- Front edge of a 500 g pushing robot: it slides on the ring and has to get under an opponent.
- Datum: the line where the edge touches the ring; distances run back up a 24° slope.
- The body's ramp is 96 mm wide and starts 3.7 mm back. Its surface is 0.2 mm below the plane of this part's underside.
- A wall crosses the slope 21.4 mm back.
- Loads: 14 N from ahead; 5 N down at the edge, possibly on 10 mm of its width.
- Pupils handle it, and it mustn't scratch the ring.
- It has to be replaceable at a desk. 500 a year.

A thin edge that gets rammed should spring back rather than stay bent, so I choose hard stainless spring steel 301, 0.6 mm thick. It is cut by laser and then ground along the front.

A square edge would stand 0.55 mm above the ring. The 15° bevel on top brings that down to a land of 0.1 mm, low enough to slip under a wheel yet not a knife. Corners have a radius of 0.5 mm.

The blade is 96 mm wide like the ramp, and 21.2 mm long, which leaves 0.2 mm to the wall that stops it in a ram. Thin tape on the ramp holds it and lets it be peeled off. With the tape starting 4.5 mm back, 5 N on 10 mm of edge gives about 34 MPa, far below yield. Two slots of 7 x 3.4 mm lie near the ends.

CAD program (build123d, mm):

```python
"""Blade. The edge lies on the y axis, the underside on z = 0."""

from math import radians, tan
from build123d import *

BODY_Y = 48
BLADE_T = 0.6
BEVEL_ANGLE = 15
BLADE_LAND, BLADE_R = 0.1, 0.5  # edge and corners are blunted, to spare hands and ring
BLADE_L, BLADE_Y = 21.2, BODY_Y
BLADE_SLOT, BLADE_SLOT_Y, BLADE_SLOT_BACK = (7, 3.4), 39, 10.5
SIDES = (-1, 1)  # right, left

with BuildPart() as blade:
    with BuildSketch(Plane.XZ):
        Polygon((-BLADE_L, 0), (0, 0), (0, BLADE_LAND), ((BLADE_LAND - BLADE_T) / tan(radians(BEVEL_ANGLE)), BLADE_T), (-BLADE_L, BLADE_T), align=None)
    extrude(amount=BLADE_Y, both=True)
    with BuildSketch():
        RectangleRounded(BLADE_L, 2 * BLADE_Y, BLADE_R, align=(Align.MAX, Align.CENTER))
        with Locations(*[(-BLADE_SLOT_BACK, side * BLADE_SLOT_Y) for side in SIDES]):
            SlotOverall(*BLADE_SLOT, rotation=90, mode=Mode.SUBTRACT)
    extrude(amount=BLADE_T, mode=Mode.INTERSECT)

result = blade.part
```
